Foot of a six-axis robot arm. Datum: centre of the mounting face, z up.

- Mounting: four M8 cap screws on a 132 mm circle at 0, 90, 180 and 270°; two 8 mm pins on the same circle at 45 and 225°, standing 7 mm proud.
- Top: the first joint's flange, with 18 face teeth between radii 43 and 48 and 30° flanks, mid-tooth at z = 92. Two half clamps of 57 mm radius pull the two tapered lips together. A rubber ring covers the seam.
- The joint above is 116 mm across; the M8 screws must be reached past it.
- A 9 mm supply cable enters from the side through an M16 gland. Its cores are joined inside, and its earth core needs an M4 screw.
- Hard stop: 245 Nm about z or in bending.
- Dust and splashes; 2,500 a year. Keep within 165 mm diameter.

Lip, tooth ring and mounting face must share one axis, so I turn the foot from 6061-T6 and mill the rest. A casting would still need all these faces machined.

The outside is a cone, from 149 mm at the foot to 115 mm under the clamp. Inside, a 112 mm room at the bottom takes the cable joints and narrows to the 82 mm bore. Pockets milled into the cone open the four screws upward, and each head rests on 11 mm of metal. Behind the pockets the wall goes down to 2.5 mm, only at the level of their floor.

In bending, one screw against the opposite edge of the circle sees about 245 / 0.132 = 1.9 kN, which is light for M8. The pins take the same force from torque.

The gland sits at 67.5°, midway between a screw and a pin, 12.5 mm up on its own spot face. The M4 earth thread goes up into the inner cone, reached from below.

The part in CadQuery (millimetres):

```python
"""Base."""

from math import cos, radians, sin, tan
import cadquery as cq

SHOULDER_HEIGHT = 162.5
LARGE = dict(mate=-70.5)
ARM_CLAMP = dict(r=57, lip=48, neck=45, inner=43, bore=41, teeth=18)
TOOTH_TOP, TOOTH_ROOT, FLANK, LIP, LIP_ROOT, SHOULDER, COLLAR = 0.7, -0.9, 30, -2.5, -3.3, -5.5, -7
BASE_R, BASE_FOOT, BASE_CONE, BASE_BOLTS, BASE_POCKET, BASE_POCKET_R, BASE_FLARE, BASE_SEAT = 74.5, 25, 80, 66, 22, 8, 40, 11
BASE_HEIGHT = SHOULDER_HEIGHT + LARGE["mate"]
BASE_ROOM, BASE_DOWELS, GLAND_ANGLE, GLAND_Z, GLAND_FACE = 56, (45, 225), 67.5, 12.5, 73
EARTH_R = 50
EARTH_ANGLE = 170
EARTH_Z = 62
EARTH_THREAD = 8.5
PITCH = {2: 0.4, 2.5: 0.45, 3: 0.5, 4: 0.7, 6: 1, 8: 1.25}
COUNTERBORE = {3: 6, 4: 7.5, 6: 11, 8: 14}


def polar(r, angle):
    return r * cos(radians(angle)), r * sin(radians(angle))


def turned(spots, angle):
    """Spots turned about the origin."""
    c, n = polar(1, angle)
    return [(x * c - y * n, x * n + y * c) for x, y in spots]


def slope(length, angle):
    return length * tan(radians(angle))


def holes(spots, d, start, end, at=cq.Plane.XY()):
    return cq.Workplane(at).workplane(offset=start).pushPoints(spots).circle(d / 2).extrude(end - start)


def tapped(spots, d, start, end, at=cq.Plane.XY()):
    """Blind threads, drilled two pitches deeper."""
    drilled = end + 2 * PITCH[d] * (1 if end > start else -1)
    return holes(spots, d, start, end, at).union(holes(spots, d - PITCH[d], start, drilled, at))


def lip_section(c):
    """Tooth ring and tapered lip, from the bore's side round to the neck."""
    return [(c["inner"], -1), (c["inner"], TOOTH_TOP), (c["lip"], TOOTH_TOP), (c["lip"], LIP), (c["neck"], LIP_ROOT)]


def gap_angles(c):
    return [(k + 0.25) * 360 / c["teeth"] for k in range(c["teeth"])]


def gap_outline(c, z):
    """A tooth gap at height z: its flanks pass through the axis at z = 0."""
    half, wider = 90 / c["teeth"], slope(z, FLANK)
    inner, outer = c["inner"] - 0.5, c["lip"] + 0.5
    return turned([(inner, -wider), (outer, -wider)], -half) + turned([(outer, wider), (inner, wider)], half)


def base_section():
    c, h = ARM_CLAMP, BASE_HEIGHT
    return [(BASE_ROOM, 0), (BASE_ROOM, BASE_FOOT), (c["bore"], BASE_CONE - 8), (c["bore"], h - 1), *[(r, h + z) for r, z in lip_section(c)], (c["neck"], h + SHOULDER),
            (c["r"], h + SHOULDER), (c["r"], h + COLLAR), (c["r"] + 0.5, h + COLLAR), (c["r"] + 0.5, BASE_CONE), (BASE_R, BASE_FOOT), (BASE_R, 0.5), (BASE_R - 0.5, 0)]


GLAND_AT = cq.Plane(origin=(*polar(GLAND_FACE, GLAND_ANGLE), GLAND_Z), xDir=(0, 0, -1), normal=(*polar(1, GLAND_ANGLE), 0))
EARTH_AT = cq.Plane(origin=(*polar(EARTH_R, EARTH_ANGLE), EARTH_Z), xDir=(1, 0, 0), normal=(0, 0, -1))
BASE_SCREWS, BASE_PINS = [polar(BASE_BOLTS, a) for a in (0, 90, 180, 270)], [polar(BASE_BOLTS, a) for a in BASE_DOWELS]
POCKET_PATH = [(BASE_BOLTS + 0.5 + x, y) for x, y in (polar(18, BASE_FLARE), (0, 0), polar(18, -BASE_FLARE))]

part = cq.Workplane("XZ").polyline(base_section()).close().revolve(360, (0, 0, 0), (0, 1, 0))

pocket = (
    cq.Workplane("XY", origin=(0, 0, BASE_POCKET))
    .polyline(POCKET_PATH).close()
    .offset2D(BASE_POCKET_R)
    .extrude(BASE_HEIGHT)
)
for angle in (0, 90, 180, 270):
    part = part.cut(pocket.rotate((0, 0, 0), (0, 0, 1), angle))

part = (
    part
    .cut(holes(BASE_SCREWS, COUNTERBORE[8], BASE_SEAT, BASE_POCKET))
    .cut(holes(BASE_SCREWS, 8.5, 0, BASE_SEAT))
    .cut(holes(BASE_PINS, 8.05, 0, 9))
)

gap = (
    cq.Workplane("XY", origin=(0, 0, BASE_HEIGHT + TOOTH_ROOT))
    .polyline(gap_outline(ARM_CLAMP, TOOTH_ROOT)).close()
    .workplane(offset=TOOTH_TOP + 0.5 - TOOTH_ROOT)
    .polyline(gap_outline(ARM_CLAMP, TOOTH_TOP + 0.5)).close()
    .loft(ruled=True)
)
for angle in gap_angles(ARM_CLAMP):
    part = part.cut(gap.rotate((0, 0, 0), (0, 0, 1), angle))

part = (
    part
    .cut(holes([(0, 0)], 23, 0, 5, GLAND_AT))
    .cut(holes([(0, 0)], 16, -10.5, 0, GLAND_AT))  # M16 x 1.5
    .cut(holes([(0, 0)], 14.5, -22, 0, GLAND_AT))
    .cut(holes([(0, 0)], 11.5, 0, EARTH_Z, EARTH_AT))
    .cut(tapped([(0, 0)], 4, 0, -EARTH_THREAD, EARTH_AT))
)

result = part
```
